In the nose of an air nailer, a blade pushes cleats down a channel between two flat plates. One plate, the gate, is done. This is the other.

Datum: the gate's face, with w up the drive axis and y across. The blade is 6.6 mm wide and runs 0.1 mm off the gate. It is 1.5 mm thick, but 2.5 mm from y -3.3 to -0.5, away from the gate. The cleats are 1.6 mm thick; their heads reach from y -3 to 3.1, their shanks from 0.2 to 3.1. Two 3 mm dowels at w 34.5 and 54, y -8, stand 1.5 mm out of the gate. M5 screws pass at w 20, y ±19, and M4 at w 26 and 68, y -8.

The foot is 90 mm wide up to w 34; above that there is 27 mm, up to w 85. The axis slopes at 45°, with this plate on its underside, and nothing may lie below the horizontal through its point at w 0, 0.85 mm from the gate's face. To clear a jam, the plate must slide off downward with the gate and dowels in place. 4,000 a year.

Steel cleats and a steel blade rub here at every shot, so the plate is 42CrMo4, hardened. It is laser cut and milled, then ground on both faces and on the channel's floor, since hardening distorts it, and plated.

The channel is 7 mm wide and 1.7 mm deep, with a deeper strip of 2.7 mm for the blade's thick side. The blade thus has 0.2 mm of play in thickness. The plate is 4.6 mm thick, which leaves 1.9 mm under the deep strip.

The dowels run in a keyway, 3.1 mm wide and 1.8 mm deep, which is open at the plate's top end. With the screws out, the plate slides down past both dowels, and the whole channel lies open.

It is 90 mm wide up to w 34 and 25 mm above that, up to w 84. The lower end stops at w 3.75, where its outer corner just reaches the horizontal limit.

The model, in FreeCAD:

```python
"""Guide plate."""

import FreeCAD as App
import Part
from FreeCAD import Vector

PLAY = 0.1
BLADE_T = 1.5
RIB_T = 2.5
RIB_Y = -0.5
GUIDE_T = 4.6
CHANNEL_T = 1.7
CHANNEL_B = 7
GATE_U = CHANNEL_T / 2
GUIDE_U = GATE_U - GUIDE_T
NOSE_W, NOSE_SHOULDER, NOSE_TOP, TONGUE_Y = -GUIDE_U, 34, 84, 13
NOSE_SCREWS, MAGAZINE_SCREWS = [(20, -19), (20, 19)], [(26, -8), (68, -8)]  # w, y
NOSE_PINS = [(34.5, -8), (54, -8)]
DOWEL_D = 3
KEYWAY_T = 1.8
FOOT_Y = 45

NOSE = [(NOSE_W, FOOT_Y), (NOSE_SHOULDER, FOOT_Y), (NOSE_SHOULDER, TONGUE_Y - 0.5), (NOSE_TOP, TONGUE_Y - 0.5)]
RIB_CHANNEL_T, RIB_CHANNEL_Y, KEYWAY_B = CHANNEL_T + RIB_T - BLADE_T, RIB_Y + 0.2, DOWEL_D + PLAY
KEYWAY_W, KEYWAY_Y = NOSE_PINS[0][0] - 1, NOSE_PINS[0][1]


def upright_edges(shape, x):
    """The edges along Z that stand at x."""
    return [
        e
        for e in shape.Edges
        if abs(e.tangentAt(e.FirstParameter).z) > 0.999 and abs(e.CenterOfMass.x - x) < 1e-4
    ]


outline = [Vector(w, -y, 0) for w, y in NOSE] + [Vector(w, y, 0) for w, y in NOSE[::-1]]
plate = Part.Face(Part.makePolygon(outline + outline[:1])).extrude(Vector(0, 0, GUIDE_T))
plate = plate.makeFillet(2, upright_edges(plate, NOSE_TOP))
plate = plate.makeFillet(
    0.5, [e for e in upright_edges(plate, NOSE_SHOULDER) if abs(e.CenterOfMass.y) < TONGUE_Y]
)

holes = [Part.makeCylinder(5.5 / 2, GUIDE_T, Vector(w, y, 0)) for w, y in NOSE_SCREWS]
holes += [Part.makeCylinder(4.5 / 2, GUIDE_T, Vector(w, y, 0)) for w, y in MAGAZINE_SCREWS]

channel = Part.makeBox(NOSE_TOP + 1, CHANNEL_B, CHANNEL_T, Vector(0, -CHANNEL_B / 2, 0))
# for the blade's rib
rib_channel = Part.makeBox(
    NOSE_TOP + 1, RIB_CHANNEL_Y + CHANNEL_B / 2, RIB_CHANNEL_T, Vector(0, -CHANNEL_B / 2, 0)
)
keyway_start = KEYWAY_W - KEYWAY_B / 2
keyway = Part.makeBox(
    NOSE_TOP + 5 - keyway_start, KEYWAY_B, KEYWAY_T, Vector(keyway_start, KEYWAY_Y - KEYWAY_B / 2, 0)
)
keyway = keyway.makeFillet(1.2, upright_edges(keyway, keyway_start))

for tool in holes + [channel, rib_channel, keyway]:
    plate = plate.cut(tool)

result = plate.removeSplitter()
Part.show(result)
```
